- Locks the tilting console of a floor scrubber. Two a machine, opposite each other on one line: 4,000 a year.
- Datum: the machine's middle plane. Fixed walls stand 135 mm either side of it and stop the pins.
- On each wall lies a steel plate, 4.76 mm thick, with 9.8 mm holes that the pin enters.
- The pins slide in a shared tube of 10 mm bore, which ends 113.5 mm from the middle.
- One spring, 9 mm outside, pushes them apart. It is 80 mm long when both are locked.
- A finger grip, an M5 x 25 screw, must draw each pin in by 8 mm and then stop against the tube's end.
- Worst load: 620 N sideways at the plate, if one pin takes it all.
- Wet hands, detergent, no greasing.

The neighbours set the length: from the wall at 135 mm to the spring's end at 40 mm is 95 mm. I saw it from 9.5 mm bright bar in stainless 303, which needs no coating and cuts well. It has 0.15 mm all round in the plate's hole. A 0.8 mm chamfer on the outer end helps it find that hole.

The grip's tapped cross hole sits 11 mm from the outer end. There the 5 mm screw meets the tube after exactly 8 mm, and the pin's end is then 3 mm clear of the plate.

That hole is also the weak spot when the grip points along the load. It lies 8.6 mm from the middle of the plate, so 620 N gives 5.3 Nm on a section modulus of 22 mm³, about 240 MPa. That is near what this steel stands, so I would test one pin under the full load.

The part in CadQuery (millimetres):

```python
"""Lock pin. z = 0 is its outer end, at the wall 135 mm from the machine's middle; -z runs inward."""

import cadquery as cq

RECESS_Y = 135
LOCK_D = 9.5


def make_lock_pin():
    pin = (
        cq.Workplane("XY")
        .circle(LOCK_D / 2)
        .extrude(-(RECESS_Y - 40))
        .faces(">Z")
        .edges()
        .chamfer(0.8)
    )
    cross_hole = (
        cq.Workplane("YZ", origin=(0, 0, -11))
        .circle(5 / 2)
        .extrude(LOCK_D, both=True)
    )
    return pin.cut(cross_hole)


result = make_lock_pin()
```
